An emergency stop button has to sit beside an upright of a mobile robot, facing rearward at hand height. With the button's axis as datum, the upright's axis is 40 mm to one side. The upright is 40 mm wide, and a 10 mm slot for M8 nuts runs up its rear face. The button needs a round hole of 22.3 mm. Its collar is 29 mm across and its head 40 mm. Behind it hangs a contact block 30 mm in diameter and 40 mm long, which must pass beside the upright. Someone in a hurry may strike the button with 200 N. Disinfectant mist settles on everything here, and people brush past, so nothing may stick out beyond the upright's far side. Production is ten a year.

A flat plate on the upright's rear face is enough: the contact block hangs beside the upright with 5 mm to spare, so no bend is needed. I laser-cut it from 3 mm 5052 and tumble it, because hands touch its edges. The whole rear face, 82 x 46 mm, is then powder-coated yellow before the button goes in, with the holes plugged so that they keep their size. Bare aluminium would miss a need: the ground behind an emergency stop button has to be yellow (ISO 13850), so that a stranger finds it at once.

It measures 82 x 46 mm with 5 mm corners. One end is flush with the upright's far side. The other runs 22 mm past the button's axis, which leaves about 11 mm of metal round the hole. Two 9 mm holes, 26 mm apart one above the other, take M8 screws into the slot and stop the plate from tilting.

A 200 N blow acts 20 mm from the upright's edge, where it bends the plate with 4 N m. A section 46 mm wide and 3 mm thick has 69 mm³, so the stress is 58 MPa, well below yield.

The model, in build123d:

```python
"""Stop plate. Carries the stop button on an upright; its origin is the button's axis"""

from build123d import *

PROFILE = 40
HALF = PROFILE / 2
M8_CLEAR = 9
PLATE_R = 5
RAIL_X = 245
STOP_X = -205
STOP_HOLE = 22.3
STOP_PLATE = (82, 46)
STOP_THICK = 3
STOP_BOLTS = 26
CUT = Mode.SUBTRACT

reach = RAIL_X + STOP_X
with BuildPart() as plate:
    with BuildSketch():
        with Locations((STOP_PLATE[0] / 2 - reach - HALF, 0)):
            RectangleRounded(*STOP_PLATE, PLATE_R)
        Circle(STOP_HOLE / 2, mode=CUT)
        with Locations((-reach, 0)), GridLocations(0, STOP_BOLTS, 1, 2):
            Circle(M8_CLEAR / 2, mode=CUT)
    extrude(amount=STOP_THICK)  # the rear face, on top here, is powder-coated yellow

result = plate.part
```
